Four claws hold a wafer pod's door in its frame. Each turns on an axis in the door, which is our datum; "out" is toward the frame, "back" toward the wafers.

The door carries the axis in two open seats, 4.2 mm wide, in 2.4 mm cheeks whose middles are 13 mm apart. A cover keeps it in. A bar drives the claw by a 2.9 mm cross pin in a 4.4 mm gap. Latched, the pin is 8 mm back; to open, it moves 7 mm inward in a straight line.

The frame's pocket is 10 mm wide. It starts 7.8 mm out and is open outward. The claw must bear on its front wall, 4.5 mm back, with 55 N. When open, nothing may stand more than 6 mm out. It runs dry. Annual need: 80,000.

To latch, the pin moves straight outward while the nose has to move outward and forward, so the claw is a bell crank. A fork at 8 mm radius turns 7 mm of travel into atan(7/8) = 41° of swing. The fork is open at its end, because the pin moves away from the axis as it travels.

The nose ends 11.5 mm out and so enters the pocket by 3.7 mm. Swung back, its rounded tip is 5.4 mm out, inside the door.

The body is 4 mm thick, to pass the bar's gap. At the nose's root, 3.6 mm deep, 55 N near the tip gives 55 x 4.2 / (4 x 3.6² / 6) = 27 MPa, well within PEEK's strength.

The 4.1 mm axle is moulded on and cored with a fine hole. Conductive PEEK bears the dry rubbing in the pocket. The mould parts in the claw's middle plane.

The part in FreeCAD (millimetres):

```python
"""Claw."""

from math import radians, tan

import FreeCAD as App
import Part
from FreeCAD import Vector

WALL = 3
DRAFT = 1
LONG_DRAFT = 0.6
RIM = 12
PIVOT_Z = -7.5
CRANK = 8
AXLE_D = 4
CLAW_W = 4
CLAW_REACH = 11.5
CHEEK_X = 6.5
UP = Vector(0, 0, 1)
DOWN = Vector(0, 0, -1)


def slope(angle):
    return tan(radians(angle))


def post(d, height, taper=DRAFT, direction=UP):
    """A round boss or core pin, d across at its foot."""
    return Part.makeCone(d / 2, d / 2 - height * slope(taper), height, Vector(0, 0, 0), direction)


def extrude_profile(points, arc_middle):
    """A plate CLAW_W thick about z = 0, its outline closed by an arc from the last point to the first."""
    points = [Vector(x, y, -CLAW_W / 2) for x, y in points]
    middle = Vector(arc_middle[0], arc_middle[1], -CLAW_W / 2)
    arc = Part.Arc(points[-1], middle, points[0]).toShape()
    outline = Part.Wire(Part.makePolygon(points).Edges + [arc])
    return Part.Face(outline).extrude(Vector(0, 0, CLAW_W))


def make_claw():
    """A bell crank: the bar's pin in its fork swings the nose out into the frame and against the pocket's front.

    The origin lies on the claw's axis; x runs back, y out and z along the axis.
    """
    face = RIM + PIVOT_Z
    claw = extrude_profile(
        [(0, -3), (5, -4), (CRANK + 3.4, -4), (CRANK + 3.4, 3.6), (face + 3.8, 5.5),
         (face + 2.5, CLAW_REACH), (face, CLAW_REACH), (face, 6.5), (0, 3)],
        (-3, 0),
    )
    corners = [e for e in claw.Edges if e.BoundBox.ZLength > CLAW_W / 2 and e.CenterOfMass.x > 0.1]
    claw = claw.makeFillet(0.8, corners)

    # The fork's slot, open at the crank's end
    slot_r = (WALL + 0.1) / 2
    slot_x = CRANK + 3 - 7 / 2
    slot = extrude_profile(
        [(slot_x, -slot_r), (slot_x + 7, -slot_r), (slot_x + 7, slot_r), (slot_x, slot_r)],
        (slot_x - slot_r, 0),
    )
    claw = claw.cut(slot)

    for direction in (UP, DOWN):
        claw = claw.fuse(post(AXLE_D + 0.1, CHEEK_X + 1.5, LONG_DRAFT, direction))
    claw = claw.removeSplitter()
    for direction in (UP, DOWN):
        claw = claw.cut(post(1.5, CHEEK_X + 1.5, -LONG_DRAFT, direction))
    return claw


result = make_claw()
Part.show(result)
```
